A 10.5 kg battery, 300 mm long and 180 mm wide, is pushed into a robot from a rear opening by hand and must glide to its place without scraping the painted 5 mm floor plate; it rides on a pair of these parts. With the battery home, take its front end and the floor plate's top as datum: the opening's steel sill has its inner face 491.5 mm behind and its top edge 11 mm up, and the runners of a drawer above the battery leave at most 21 mm for the part's height. For each part the plate has a row of three 5.5 mm screw holes, 20, 240 and 460 mm behind the battery's front end. Use is indoors and dry, and the robots take 400 of them a year.

Gliding on paint calls for a slippery plastic that doesn't swell or wear quickly: acetal. Strength plays no part, since half the battery's weight, 52 N, rests on 20 x 300 mm, under 0.01 MPa.

The section is 20 x 12 mm, sawn from bar. The height is set by the sill: 12 mm lifts the battery 1 mm clear of its edge. The length of 490 mm runs from the battery's front end almost to the sill, so the pack is carried all the way in. The rear end is sawn at 45 degrees and leads a slightly dropped battery up.

Three M4 holes are tapped through, and M4 x 16 screws come up from under the floor plate. After 5 mm of plate they reach 11 mm into the skid and stay 1 mm below the sliding face. Acetal grows by about 0.5 mm over the 220 mm between screws for 20 degrees of warming; 5.5 mm holes in the plate allow for that.

The part in CadQuery (millimetres):

```python
"""Battery skid. The battery slides on it from the rear opening to its place.

x points forward, and x = 0 lies 95 behind the front end of the battery when home; z = 0 is the floor plate's top."""

import math
import cadquery as cq

BATTERY = (300, 180, 140)
BATTERY_X = -55
SKID_W = 20
SKID_H = 12
SKID_REAR = -395
SKID_LEAD = 45
SKID_SCREWS = [-365, -145, 75]


def tan(a):
    return math.tan(math.radians(a))


SKID_FRONT = BATTERY_X + BATTERY[0] / 2

result = (
    cq.Workplane("XZ")
    .polyline([
        (SKID_REAR, 0),
        (SKID_FRONT, 0),
        (SKID_FRONT, SKID_H),
        (SKID_REAR + SKID_H * tan(SKID_LEAD), SKID_H),
    ])
    .close()
    .extrude(SKID_W / 2, both=True)
    .faces(">Z")
    .workplane(origin=(0, 0, 0))
    .pushPoints([(x, 0) for x in SKID_SCREWS])
    .hole(4)
)
```
